Job: close the top of a solenoid valve's gas tube and carry the magnetic flux to the armature inside. The tube is non-magnetic stainless, 7 mm inside and 8 mm outside. Its top end is height 0.

The armature's face rests at −5.0 mm; leave a 0.6 mm gap above it. The coil, with an 8.2 mm bore and a steel sleeve of 8.1 mm bore in its lower end, must slide on and off over this part without opening the gas path. A steel yoke surrounds it from 14.4 to 16.4 mm, also with an 8.2 mm hole. A wave washer on the yoke pushes up with about 100 N against a retaining clip, DIN 6799 size 6, 0.7 mm thick, whose lower face is at 17.3 mm. The cover's inside is at 20.2 mm.

The joint to the tube is permanent and must hold 10 bar of dry gas. 2,000 a year, 0 to 50 °C.

The part must be magnetic, touch the gas and join permanently to a stainless tube. 430 does all three: it is a ferritic stainless that can be turned from bar and furnace-brazed.

A spigot 6.94 mm across enters the tube with 0.03 mm clearance each side for the braze. It is 5.0 − 0.6 = 4.4 mm long, and a shoulder on the tube's end fixes that length, so the magnetic gap needs no setting. Gas and washer pull with π/4 × 7² × 1 + 100 = 138 N. Over π × 6.94 × 4.1 = 89 mm² of braze that is about 1.5 MPa.

Above the shoulder the pole is 8 mm across, flush with the tube, so the coil slides over both. The clip groove is 6 mm at its floor and lies above the yoke, where it does not narrow the flux path. Beyond it 1.5 mm of metal holds the clip. The pole ends at 19.5 mm, 0.7 mm under the cover.

The model, in CadQuery:

```python
"""Pole."""

import cadquery as cq

LEAD = 0.3
POLE_GAP = 0.6
ARMATURE_TOP = 44
TUBE_ID = 7
TUBE_OD = 8
TUBE_TOP = 49
FLANGE_TOP = 26.5
SHEET_T = 2
SLEEVE_FLANGE_T = 0.8
BOBBIN_L = 32.6
PAD_T = 2
PAD_SQUEEZE = 0.5
BOBBIN_Z = FLANGE_TOP + SHEET_T + SLEEVE_FLANGE_T
WASHER_Z = BOBBIN_Z + BOBBIN_L + PAD_T - PAD_SQUEEZE + SHEET_T
CLIP_Z, CLIP_D, CLIP_T, CLIP_GROOVE, POLE_END = WASHER_Z + 0.9, 6, 0.7, 0.75, 2.2  # the wave washer holds the yoke down with about 100 N


def turned(profile):
    """Revolves an outline of (diameter, z) about z."""
    points = [(0, profile[0][1]), *[(d / 2, z) for d, z in profile], (0, profile[-1][1])]
    return cq.Workplane("XZ").polyline(points).close().revolve(360, (0, 0, 0), (0, 1, 0))


def groove(z, outside, inside, depth):
    return cq.Workplane("XY", origin=(0, 0, z)).circle(outside / 2).circle(inside / 2).extrude(-depth)


POLE_L, SPIGOT_L, SPIGOT_D = CLIP_Z + POLE_END - TUBE_TOP, TUBE_TOP - ARMATURE_TOP - POLE_GAP, TUBE_ID - 0.06
POLE_SPIGOT = [(SPIGOT_D - 2 * LEAD, -SPIGOT_L), (SPIGOT_D, LEAD - SPIGOT_L), (SPIGOT_D, 0), (TUBE_OD, 0)]
POLE_HEAD = [(TUBE_OD, POLE_L - LEAD), (TUBE_OD - 2 * LEAD, POLE_L)]

result = turned(POLE_SPIGOT + POLE_HEAD).cut(
    groove(CLIP_Z + CLIP_T - TUBE_TOP, TUBE_OD + 1, CLIP_D, CLIP_GROOVE)
)
```
